The left wing of a 2 kg drone lifts in cruise and carries two motor pylons, one above and one below. There is no tail fin.

Datum: the spar's axis at the root face; x forward, y outboard, in mm.

1. Hull root: leading edge x +86, trailing edge x -103, 25 thick. Centre of gravity at x +33.
2. A 10 mm carbon spar runs from y 3 to 280. The root rib is 72 x 10 and 3 thick. Behind it a sleeve round the spar reaches y 16, and two plug housings at x ±13.5 reach y 10.5.
3. A pylon socket sits round the spar at y 130, x -54 to +31, and shows on both faces. Inside the wing its two ears, 14.6 wide and 7.6 thick, reach y 74 and y 186 at x -37.5.
4. Both pylons have the same saddle, 120 x 56, centred at x -17, y 130. It must not press on the wing.
5. Two wire bundles, 9 wide, run from the root to the socket at x ±13.5. They are laid in with the spar.
6. Lift 23 N at 3 g; area at least 0.055 m²; reach at most y 530.
7. Field use; 2,000 a year.

The wing must be light and survive knocks, while the spar takes the bending. I mould it in foam, with 2 degrees of draft in the cells and round the cover's opening, and a trailing edge 2 mm thick, so that the foam fills it.

Equal saddles above and below call for a symmetric section, 13% thick. The chord falls from 189 to 112 mm over 423 mm, which gives 0.064 m². The leading edge is swept 11 degrees. Beyond that the tip turns up into a winglet 75 mm high. It lies about 100 mm behind the centre of gravity, so it steadies the aircraft in place of a fin.

The upper side is open over spar, wires and socket, so these are laid in from above before a separate cover closes it. Seven shallow cells save weight and leave a 5 mm skin below. Recesses on both faces keep the foam 0.8 mm clear of the saddles, and windows let the socket through.

CAD program (build123d, mm):

```python
"""Wing left: x forward, y outboard, z up. The spar's axis meets the root face at x 200, y 88, z 0."""

import math
from functools import cache
from itertools import accumulate
from build123d import *

FOAM_DRAFT = 2
GATE_ROOM = 1
PLAY = 0.15
BOND = 0.1
ROOT_Y = 88
BEND_Y, LEAD_X, SWEEP, TRAIL_X, TRAIL_SWEEP = 511, 303, 11.1, 98, 0.8
THICK = 0.13  # a symmetric section
TRAIL_EDGE = 2  # blunt enough for the foam to fill
BEND_R, WINGLET_CANT = 30, 81.5
WINGLET = [(12, 197, 91, 13.5), (24, 186, 90.5, 12), (36, 170, 90, 10), (46, 155, 89.5, 8.5), (68, 138, 88.5, 6.5), (93, 120, 88, 5)]
SPAR_X = 200
SPAR_D = 10
SPAR_END = 368
COVER = [(ROOT_Y - 1, 140, 260), (146, 140, 258), (168, 140, 248), (192, 134, 240), (250, 134, 236), (284, 142, 222), (310, 142, 214), (378, 142, 212), (468, 142, 194)]  # y, aft edge, front edge
CELLS, CELL_SKIN = [(224, 252, 104, 142), (224, 238, 147, 180), (146, 176, 104, 156), (148, 189, 279, 320), (148, 189, 325, 370), (148, 189, 375, 415), (148, 186, 420, 460)], 5
WIRE_WAY_W = 10.4
WIRE_WAY_Z = 5.6
PLUG_X = {1: SPAR_X + 13.5, -1: SPAR_X - 13.5}  # the upper and the lower pylon plug in on opposite sides of the spar, so they can't be swapped
PLUG_W = 12
MALE_L = 9
TONGUE_X = 162.5
SOCKET_X, SOCKET_W, SOCKET_NECK, EAR_W, EAR_Y, EAR_Z, COLLAR_Y = (145.5, 231), 16.4, 9.4, 14.6, 55.6, 3.8, 20
BEARER_Y = 25
RIB_X, RIB_T, RIB_Z, SLEEVE_L, SLEEVE_WALL = (166, 238), 3, 5, 16, 1.6
PYLON_Y = 218
SADDLE_X = 183
SADDLE_L = 120
SADDLE_W = 56
SADDLE_R = 25
SADDLE_SINK = 0.4
SADDLE_RELIEF = 0.8  # the foam stays this far under the saddle, which bears on the socket alone
CUT = Mode.SUBTRACT


def tan(degrees):
    return math.tan(math.radians(degrees))


def level(z):
    """A sketch plane at a height, drawn in x and y."""
    return Plane.XY.offset(z)


def side_plane(y):
    """A sketch plane across the span, drawn in x and z; a negative amount extrudes to port."""
    return Plane.XZ.offset(-y)


def area(x0, x1, y0, y1, radius=0.0, mode=Mode.ADD):
    """A rectangle between its edges, in the open sketch."""
    with Locations(((x0 + x1) / 2, (y0 + y1) / 2)):
        if radius:
            RectangleRounded(abs(x1 - x0), abs(y1 - y0), radius, mode=mode)
        else:
            Rectangle(abs(x1 - x0), abs(y1 - y0), mode=mode)


def faired(rows, count):
    """Rows at even steps, on smooth curves along the given ones that never overshoot them."""
    steps = [math.hypot(b[0] - a[0], max(abs(v - u) for u, v in zip(a[1:4], b[1:4]))) for a, b in zip(rows, rows[1:])]
    rates = [[(v - u) / h for u, v in zip(a, b)] for a, b, h in zip(rows, rows[1:], steps)]
    slopes = [rates[0], *([2 * p * q / (p + q) if p * q > 0 else 0 for p, q in zip(a, b)] for a, b in zip(rates, rates[1:])), rates[-1]]
    starts, out = [0, *accumulate(steps)], []
    for i in range(count):
        s = starts[-1] * i / (count - 1)
        k = max(j for j in range(len(steps)) if starts[j] <= s)
        t, h = (s - starts[k]) / steps[k], steps[k]
        out.append([(1 + 2 * t) * (1 - t) ** 2 * a + t * (1 - t) ** 2 * h * p + t * t * (3 - 2 * t) * b + t * t * (t - 1) * h * q
                    for a, b, p, q in zip(rows[k], rows[k + 1], slopes[k], slopes[k + 1])])
    for _ in range(3):
        out[1:-1] = [[(u + 2 * v + w) / 4 for u, v, w in zip(*three)] for three in zip(out, out[1:], out[2:])]
    return out


def half_thickness(along, thickness, edge=TRAIL_EDGE):
    """A four-digit NACA section with a blunt trailing edge; along runs from 0 at the leading edge to 1."""
    shape = 5 * (0.2969 * math.sqrt(along) - 0.126 * along - 0.3516 * along ** 2 + 0.2843 * along ** 3 - 0.1036 * along ** 4)
    return shape * (thickness - 0.3 * edge) + along * edge / 2


def aerofoil(plane, lead, trail, thickness, edge=TRAIL_EDGE, camber=0.0, slope=0.0):
    """A section in a plane; the wing leaves camber and slope at 0."""
    stations = [(k / 12) ** 2 for k in range(13)]
    rise = lambda s: (lead - trail) * (4 * camber * s * (1 - s) + slope * (0.5 - s))
    points = [plane.from_local_coords((lead + (trail - lead) * s, rise(s) + side * half_thickness(s, thickness, edge)))
              for side, run in ((1, stations[::-1]), (-1, stations[1:])) for s in run]
    return Wire([Edge.make_spline(points, parameters=list(range(len(points)))), Edge.make_line(points[-1], points[0])])


def wing_row(y):
    lead, trail = LEAD_X - y * tan(SWEEP), TRAIL_X - y * tan(TRAIL_SWEEP)
    return lead, trail, THICK * (lead - trail)


def wing_top(x, y):
    lead, trail, thickness = wing_row(y)
    return half_thickness((lead - x) / (lead - trail), thickness)


def winglet_rows():
    """The plane of each section through the bend and the winglet, with its row."""
    for s, *row in faired([(0, *wing_row(BEND_Y)), *WINGLET], 24):
        cant = min(s / BEND_R, math.radians(WINGLET_CANT))
        run, cos, sin = s - cant * BEND_R, math.cos(cant), math.sin(cant)
        yield Plane((0, BEND_Y + BEND_R * sin + run * cos, BEND_R * (1 - cos) + run * sin), (1, 0, 0), (0, -cos, -sin)), row


@cache
def wing_body():
    """The port wing's outer body: a straight panel that turns up into its winglet."""
    sections = [aerofoil(plane, *row) for plane, row in winglet_rows()]
    return Solid.make_loft([aerofoil(side_plane(ROOT_Y), *wing_row(ROOT_Y)), sections[0]], ruled=True).fuse(Solid.make_loft(sections))


def below_seat(above=0.0, draft=0.0):
    """All that lies under a saddle's seat, which follows the wing's curve; raised by above, and rising to port by draft."""
    with BuildPart() as room:
        with BuildSketch(side_plane(-40)):
            with BuildLine():
                xs = [SADDLE_X + (SADDLE_L / 2 + 6) * k / 5 for k in range(-5, 6)]
                curve = Spline(*[(x, seat_z(x) + above - 40 * tan(draft)) for x in xs])
                Polyline(curve @ 1, (xs[-1], -20), (xs[0], -20), curve @ 0)
            make_face()
        extrude(amount=80 * math.hypot(1, tan(draft)), dir=(0, 1, tan(draft)))
    return room.part


def seat_z(x):
    return wing_top(x, PYLON_Y) - SADDLE_SINK


@cache
def wing_pockets(way):
    """The cells, and room for root rib, spar, wires and socket, above (1) or below (-1) the chord plane"""
    with BuildPart() as room:
        with BuildSketch(level(-way)):
            for cell in CELLS:
                area(*cell, 4)
        extrude(amount=way * 12, taper=FOAM_DRAFT)
        add(Pos(0, 0, -way * CELL_SKIN) * wing_body(), mode=Mode.INTERSECT)
        with BuildSketch(level(-way)):
            area(RIB_X[0] - PLAY, RIB_X[1] + GATE_ROOM, ROOT_Y - 2, ROOT_Y + RIB_T + BOND)
            area(PLUG_X[-1] - PLUG_W / 2 - 2, PLUG_X[1] + PLUG_W / 2 + 2, ROOT_Y, ROOT_Y + MALE_L + 3)
            area(SPAR_X - 10, SPAR_X + 10, ROOT_Y, ROOT_Y + SLEEVE_L + 1)
        extrude(amount=way * (RIB_Z + 1))
        with BuildSketch(level(-way)):
            for x in PLUG_X.values():
                area(x - WIRE_WAY_W / 2, x + WIRE_WAY_W / 2, ROOT_Y + 1, PYLON_Y)
            area(SPAR_X - 10, SPAR_X + 10, PYLON_Y - COLLAR_Y - 1, PYLON_Y)
            area(TONGUE_X, SPAR_X, PYLON_Y - SOCKET_W / 2 - PLAY, PYLON_Y)
        extrude(amount=way * (WIRE_WAY_Z + 1))
        with BuildSketch(level(-way)):
            area(TONGUE_X - EAR_W / 2 - PLAY, TONGUE_X + EAR_W / 2 + PLAY, PYLON_Y - EAR_Y - PLAY, PYLON_Y + EAR_Y + PLAY)
        extrude(amount=way * (EAR_Z + 1))
        for y0, y1, radius in ((ROOT_Y - 3, ROOT_Y + SLEEVE_L + 0.5, SLEEVE_WALL + PLAY), (ROOT_Y, SPAR_END + 1, BOND),
                               (PYLON_Y - COLLAR_Y - 0.5, PYLON_Y + COLLAR_Y + 0.5, SLEEVE_WALL + PLAY)):
            with BuildSketch(side_plane(y1)):
                with Locations((SPAR_X, 0)):
                    Circle(SPAR_D / 2 + radius)
            extrude(amount=y1 - y0)
    return room.part


def socket_plan(gap=0.0, aft=0.0):
    with BuildSketch() as plan:
        area(SOCKET_X[0] - aft, PLUG_X[-1] - PLUG_W / 2 + gap, -SOCKET_W / 2 - gap, SOCKET_W / 2 + gap, 1)
        area(TONGUE_X, SOCKET_X[1] + gap, -SOCKET_NECK / 2 - gap, SOCKET_NECK / 2 + gap, 1)
    return plan.sketch


def saddle_recess():
    """The recess under the upper saddle, and the window through which the socket stands."""
    with BuildPart() as room:
        with BuildSketch():
            with Locations((SADDLE_X, 0)):
                RectangleRounded(SADDLE_L + 4 * PLAY, SADDLE_W + 4 * PLAY, SADDLE_R + 2 * PLAY)
        extrude(amount=20)
        add(below_seat(-SADDLE_RELIEF), mode=CUT)
        extrude(Pos(0, 0, -1) * socket_plan(PLAY, GATE_ROOM), amount=18)
        with BuildSketch(level(-1)):
            area(TONGUE_X - EAR_W / 2 - 2 * PLAY, TONGUE_X + EAR_W / 2 + 2 * PLAY, -BEARER_Y - 0.5, BEARER_Y + 0.5, 0.5)
        extrude(amount=18)
    return Pos(0, PYLON_Y, 0) * room.part


def cover_room(gap=0.0):
    with BuildPart() as room:
        with BuildSketch():
            Polygon(*[(x - gap, y - gap * (y > ROOT_Y)) for y, _, x in COVER], *[(x + gap, y - gap * (y > ROOT_Y)) for y, x, _ in COVER[::-1]], align=None)
        extrude(amount=20, taper=-FOAM_DRAFT)
    return room.part


@cache
def port_wing():
    with BuildPart() as wing:
        add(wing_body())
        add(cover_room(), mode=CUT)
        add(wing_pockets(-1), mode=CUT)
        add(saddle_recess(), mode=CUT)
        add(saddle_recess().mirror(Plane.XY), mode=CUT)
    return wing.part


shape = port_wing()
hand = 1

with BuildPart() as piece:
    add(shape)
    if hand < 0:
        mirror(about=Plane.XZ, mode=Mode.REPLACE)

result = piece.part
```
